Design the side member of a swinging track on a 160 kg robot. Datum: its pivot, x toward the tip wheel, y up.

- Pivot: a sleeve with a 120 mm pilot, six M6 screws and two 6 mm dowels on 148 mm, dowels at 0° and 180°, screws from 30°. A kerb can put 940 N m through it.
- (370, 0): tip axle, 25 mm pilot, four M6 on 44 mm at 45°.
- (108, 0): flange to the opposite arm, 8 mm thick, on the arm's hull side, four M8 on 28 × 62 mm, two 8 mm dowels 72 mm apart along y.
- (190, 56): track idler on a 46 mm foot. Its nut has a boss 14 mm across flats and 18 mm long, and must be adjustable 8 mm either way along y and hold against the belt.
- (164, −74) and (259, −69): M8 bolts of a skid.

The sleeve's flange is 22 mm outboard of the hull side; the arm goes between. Round the pivot the flange of a fixed gear housing, 134 mm across, stands 7 mm proud of the hull side. Stay inside the tangents to radii of 112 at the pivot and 93 at the tip. Mud, water, stones. 240 a year.

Everything here bolts flat against one side or the other, so the arm is a flat plate: 12 mm of 6061 aluminium, laser-cut and painted. Both pilots are bored in one set-up, because they set the distance and alignment of the two wheels.

The dowels at the sleeve decide the thickness. At 940 N m each takes 940 / 0.148 = 6.4 kN, which is 96 MPa on 6 × 11 mm, with the pins' ends 1 mm below the face. Twelve millimetres also gives the M8 threads one and a half diameters, and it leaves 10 mm to the hull side. That is 3 mm over the gear housing's flange, and 2 mm where the flange to the opposite arm swings past the hull side.

The outline wraps four circles: radius 90 round the sleeve, 46 at the tip, 27 at the idler and 30 low down behind the skid. All lie inside the tangents.

The idler's nut slides in a slot 14.4 × 34 mm, which gives its 18 mm boss the 8 mm either way. An M6 thread runs from the upper edge into the slot, so a jack screw can set the tension and take the belt's push. It leaves 3 mm of metal on each side.

CAD program (OpenSCAD, mm):

```openscad
// Articulator arm.

$fn = 180;

ARM_L = 370;
SPROCKET_R = 112;
TIP_R = 93;
ARM_IDLER = [190, 56];
IDLER_SLOT = [14.4, 34, 3];  // width, length, corner radius
IDLER_EDGE = 27;
ARM_T = 12;
SLEEVE_R = 60;
TORSION_U = 108;
CLEARANCE_M6 = 6.6;  // ISO 273 medium
eps = 0.01;

function polar(r, angle) = [r * cos(angle), r * sin(angle)];

function bolt_circle(d, count, start = 0, centre = [0, 0]) =
    [for (k = [0 : count - 1]) centre + polar(d / 2, start + 360 * k / count)];

function corners(dx, dy, centre = [0, 0]) =
    [for (c = [[-1, -1], [1, -1], [1, 1], [-1, 1]]) centre + [c[0] * dx / 2, c[1] * dy / 2]];

SLEEVE_DOWELS = bolt_circle(148, 2);
SLEEVE_BOLTS = bolt_circle(148, 6, 30);
TIP_BOLTS = bolt_circle(44, 4, 45, [ARM_L, 0]);
TIP_PILOT_R = 12.5;
RUN_ANGLE = asin((SPROCKET_R - TIP_R) / ARM_L);
ARM_SKID_BOLTS = [[160, -82], [255, -82]];
ARM_LOBES = [[0, 0, 90], [255, -55, 30], [ARM_L, 0, 46], [ARM_IDLER[0], ARM_IDLER[1], IDLER_EDGE]];  // x, y, r
TORSION_BOLTS = corners(28, 62, [TORSION_U, 0]);  // the screws' heads clear the hull side with the articulator upright
TORSION_DOWELS = bolt_circle(72, 2, 90, [TORSION_U, 0]);

module plain(d, points = [[0, 0]]) {
    for (p = points)
        translate([p[0], p[1], -eps])
            cylinder(d = d, h = ARM_T + 2 * eps);
}

// Reamed through hole with a 45 degree lead-in at z = 0
module h7(d, lead_in = 0.5) {
    plain(d);
    translate([0, 0, -eps])
        cylinder(r1 = d / 2 + lead_in + eps, r2 = d / 2, h = lead_in + eps);
}

module idler_slot() {
    width = IDLER_SLOT[0];
    length = IDLER_SLOT[1];
    r = IDLER_SLOT[2];
    translate([ARM_IDLER[0], ARM_IDLER[1], -eps])
        linear_extrude(ARM_T + 2 * eps)
            offset(r = r)
                square([width - 2 * r, length - 2 * r], center = true);
}

module idler_jack_hole() {
    translate([ARM_IDLER[0], ARM_IDLER[1] + IDLER_EDGE + 0.5, ARM_T / 2])
        rotate([90, 0, 0])
            cylinder(d = 6, h = IDLER_EDGE + 0.5 - IDLER_SLOT[1] / 2 + eps);
}

module arm_blank() {
    linear_extrude(ARM_T)
        hull()
            for (lobe = ARM_LOBES)
                translate([lobe[0], lobe[1]])
                    circle(r = lobe[2]);
}

difference() {
    arm_blank();
    idler_slot();
    idler_jack_hole();

    // Pilots
    plain(2 * SLEEVE_R);
    plain(2 * TIP_PILOT_R, [[ARM_L, 0]]);

    // Sleeve and tip axle screws
    plain(CLEARANCE_M6, SLEEVE_BOLTS);
    plain(CLEARANCE_M6, TIP_BOLTS);

    // Dowels: the sleeve's from the top, the torsion unit's from below
    for (p = SLEEVE_DOWELS)
        translate([p[0], p[1], ARM_T])
            mirror([0, 0, 1])
                h7(6);
    for (p = TORSION_DOWELS)
        translate(p)
            h7(8);

    // M8 threads
    rotate(RUN_ANGLE)
        plain(8, ARM_SKID_BOLTS);
    plain(8, TORSION_BOLTS);
}
```
